We need the insulating body of a 24 kV outdoor transformer bushing, 20,000 a year. Heights are from the sealing face under its collar.

- **Flange:** the face sits on a 108 x 76 x 4 mm gasket over a 78 mm cover hole. Four feet press on the collar's top, 19 mm up, at radius 47 to 53 mm, with 7.5 kN each. The collar may be 111 mm at most. Bolt heads reach 41 mm up.
- **Stem:** it comes from below with a 30 mm collar, and pulls up on a step at 258 mm through a 32 mm gasket. Two ribs, 26 mm across and 5 mm wide, reach 276 mm and must not turn. The stem is 17 mm thick between them and 12 mm above them.
- **Top, at 293 mm:** a rubber ring, 30 mm across and 14 mm high, is squeezed into a 90° seat with a 33 mm mouth. The cap that presses it has a skirt, 46 mm wide inside at its rim, which reaches 4 mm down round the neck and must not touch it.

Creepage from top to feet: 440 mm or more. Largest diameter 180 mm; 90 mm below the face. Rain outside, oil at 100 °C inside.

Porcelain stands rain, surface arcs and hot oil. The body is round, so it is turned green, then glazed and fired. Only the collar's underside is ground, because firing leaves it too uneven for a flat gasket.

Three sheds of 155, 150 and 145 mm give about 490 mm of creepage. The two lower ones are hollowed 18 mm underneath, which adds path without adding diameter, and each shed has a drip edge. The trunk is 73 mm over a 34 mm bore, leaving 19.5 mm of wall.

The collar is 108 mm, so firing scatter has room below 111 mm. Above the bore's step, two keyways 7.5 mm wide and 29 mm across take the stem's ribs with play for fired sizes. Five shallow grooves round the 66 mm tail lengthen the surface path in oil. Outer edges are rounded; the gasket seat keeps its plain 90° cone.

The model, in FreeCAD:

```python
"""Insulator, from the end of its tail; the sealing face under its collar is at z = 81."""

import FreeCAD as App
import Part
from FreeCAD import Vector
from math import hypot, radians, sin, tan

TOP_Z, TRUNK_D, NECK_D = 374, 73, 40
SHED_DS, SHED_Z, SHED_PITCH = (155, 150, 145), 149, 85
SHED_SLOPE, SHED_EDGE_R, SHED_ROOT_R = 33, 5, 10
DRIP_W, DRIP_H, HOLLOWS = 8, 4, (18, 18, 4)  # recess behind each drip edge and its depth at the trunk
NECK_FOOT_D, NECK_R, TOP_SHED_SLOPE = 49, 25, 30
COLLAR_D, COLLAR_Z, COLLAR_H, COLLAR_R = 108, 81, 19, 1.5  # DIN 42531: 111 at most as fired; the underside is ground
TAIL_D, RIBS, RIB_PITCH, RIB_DEPTH = 66, 5, 12, 3.5
BORE_D, NECK_BORE_D, STEP_Z = 34, 15, TOP_Z - 35
GROOVE_W, GROOVE_SPAN, GROOVE_BORE, GROOVE_R = 7.5, 29, 19.5, 1.5  # keyways for the stem's ribs
SEAT_D = 33  # 90 degree gasket seat
KEY_H = 20


def slope(angle):
    return tan(radians(angle))


def rounded(corners):
    """A polygon of corners (x, z) or (x, z, radius), as a face in the XZ plane."""
    points = [Vector(c[0], 0, c[1]) for c in corners]
    bends = []  # start, middle and end of each corner's arc
    for i, corner in enumerate(corners):
        p = points[i]
        if len(corner) == 2:
            bends.append((p, p, p))
            continue
        radius = corner[2]
        back = (points[i - 1] - p).normalize()
        ahead = (points[(i + 1) % len(points)] - p).normalize()
        half = back.getAngle(ahead) / 2
        middle = p + (back + ahead).normalize() * (radius / sin(half) - radius)
        bends.append((p + back * (radius / tan(half)), middle, p + ahead * (radius / tan(half))))
    edges = []
    for i, (start, middle, end) in enumerate(bends):
        edges.append(Part.LineSegment(bends[i - 1][2], start).toShape())
        if len(corners[i]) == 3:
            edges.append(Part.Arc(start, middle, end).toShape())
    return Part.Face(Part.Wire(edges))


def shed(d, z, hollow, angle, root_d, root_r):
    """Corners of one shed: from the trunk out under the drip edge, and up its back."""
    tip = d / 2 - SHED_EDGE_R + SHED_EDGE_R / slope(angle / 2)
    drip = d / 2 - DRIP_W
    return [(TRUNK_D / 2, z + hollow, 4), (drip - DRIP_H, z + DRIP_H, 4), (drip, z, 4), (tip, z, SHED_EDGE_R),
            (root_d / 2, z + (tip - root_d / 2) * slope(angle), root_r)]


tail, shoulder = TAIL_D / 2, COLLAR_Z + COLLAR_H
corners = [(BORE_D / 2, 0, 2), (tail, 0, 5)]
for z in range(RIB_PITCH, (RIBS + 1) * RIB_PITCH, RIB_PITCH):
    corners += [(tail, z - 4, 5), (tail - RIB_DEPTH, z, 2.5), (tail, z + 4, 5)]
corners += [(tail, COLLAR_Z, 1), (COLLAR_D / 2, COLLAR_Z, COLLAR_R), (COLLAR_D / 2, shoulder, COLLAR_R),
            (TRUNK_D / 2, shoulder, 5)]
roots = 2 * [(SHED_SLOPE, TRUNK_D, SHED_ROOT_R)] + [(TOP_SHED_SLOPE, NECK_FOOT_D, NECK_R)]
for k, (d, hollow, root) in enumerate(zip(SHED_DS, HOLLOWS, roots)):
    corners += shed(d, SHED_Z + k * SHED_PITCH, hollow, *root)
corners += [(NECK_D / 2, TOP_Z, 2.5), (SEAT_D / 2, TOP_Z), (NECK_BORE_D / 2, TOP_Z - (SEAT_D - NECK_BORE_D) / 2),
            (NECK_BORE_D / 2, STEP_Z), (BORE_D / 2, STEP_Z, 1)]
insulator = rounded(corners).revolve(Vector(0, 0, 0), Vector(0, 0, 1), 360)

keyways = Part.makeBox(GROOVE_SPAN, GROOVE_W, KEY_H + 2, Vector(-GROOVE_SPAN / 2, -GROOVE_W / 2, STEP_Z))
keyways = keyways.makeFillet(GROOVE_W / 3, [e for e in keyways.Edges if e.BoundBox.ZLength > 1])
keyways = keyways.fuse(Part.makeCylinder(GROOVE_BORE / 2, KEY_H + 2, Vector(0, 0, STEP_Z))).removeSplitter()
# the upright edges where the grooves meet the round bore
inner = [e for e in keyways.Edges if e.BoundBox.ZLength > 1
         and hypot(e.CenterOfMass.x, e.CenterOfMass.y) < GROOVE_BORE / 2 + 0.1]
keyways = keyways.makeFillet(GROOVE_R, inner)

result = insulator.cut(keyways)
Part.show(result)
```
